In the lift of a construction robot, each hydraulic cylinder pushes on a cross tube through a short arm. Two of these parts form that arm, one on each side of the cylinder's eye. The tube is 110 mm in diameter; the cylinder's 30 mm pin lies parallel to it, 141 mm from its axis. The eye is 50 mm wide and needs 1 mm of room on each side. At full pressure the cylinder pushes with 90.5 kN, and its line stays between 56° and 64° to the arm as the lift moves. The lift works outdoors; with four cylinders per robot, 80 pieces are needed a year.

Each plate takes half the push, 45 kN, and passes it into the tube as torque. A flat lever threaded over the tube can be welded all round, which a plate butted against the tube could not.

It is cut from 20 mm S355. The tube hole is 110.4 mm, so the plate slides along a tube of true size before welding. Rolled tube may be 1% over, 111.1 mm, and would not enter; the delivered tubes are therefore measured first, and the hole is cut 0.4 mm over the largest. A radius of 74 mm leaves a ring of almost 19 mm round it. The pin end has a 42 mm radius, 27 mm of steel round the hole; the pin presses on its seat with 45,000 / (30 × 20) = 75 MPa.

Straight flanks join the two rounds, so the plate is deepest where the moment is greatest. Just outside the tube it is 126 mm deep: even with the push square across the arm, 45 kN × 86 mm on 52.9 cm³ would be 73 MPa. The pin holes are bored in line after the pair is welded, since welding would pull them apart.

The part in FreeCAD (millimetres):

```python
"""Cradle cheek."""

import math
import FreeCAD as App
import Part
from FreeCAD import Vector

LEAD_IN = 0.8
Z = Vector(0, 0, 1)

PIVOT_H = 80
CYLINDER_PIN_D = 30  # machined from an opening of 25, which isn't drawn
LEVER_T = 20
TORQUE_TUBE = 110
CRADLE_AT = (100, 99)  # from the tube's axis to the cylinder's pin, along and across the scissor link on that tube


def lobe(a, ra, b, rb):
    """A face of two circles and the tangents between them."""
    along = (b - a).normalize()
    angle = math.degrees(math.acos((ra - rb) / (b - a).Length))
    left, right = (App.Rotation(Z, s * angle).multVec(along) for s in (1, -1))
    return Part.Face(Part.Wire([
        Part.Arc(a + left * ra, a - along * ra, a + right * ra).toShape(),
        Part.LineSegment(a + right * ra, b + right * rb).toShape(),
        Part.Arc(b + right * rb, b + along * rb, b + left * rb).toShape(),
        Part.LineSegment(b + left * rb, a + left * ra).toShape(),
    ]))


def cutter(points, at):
    """A revolved (r, z) profile at a point."""
    corners = [Vector(r, 0, z) for r, z in points]
    profile = Part.Face(Part.makePolygon(corners + corners[:1]))
    return profile.revolve(Vector(0, 0, 0), Z, 360).translated(at)


pin = Vector(math.hypot(*CRADLE_AT), 0, 0)

arm = lobe(Vector(0, 0, 0), PIVOT_H - 6, pin, 42).extrude(Z * LEVER_T)
arm = arm.cut(Part.makeCylinder((TORQUE_TUBE + 0.4) / 2, LEVER_T))

# The pin's seat is a pilot, with a lead-in
r = CYLINDER_PIN_D / 2
arm = arm.cut(cutter([(0, 0), (r, 0), (r, LEVER_T - LEAD_IN), (r + LEAD_IN, LEVER_T), (0, LEVER_T)], pin))

result = arm
Part.show(result)
```
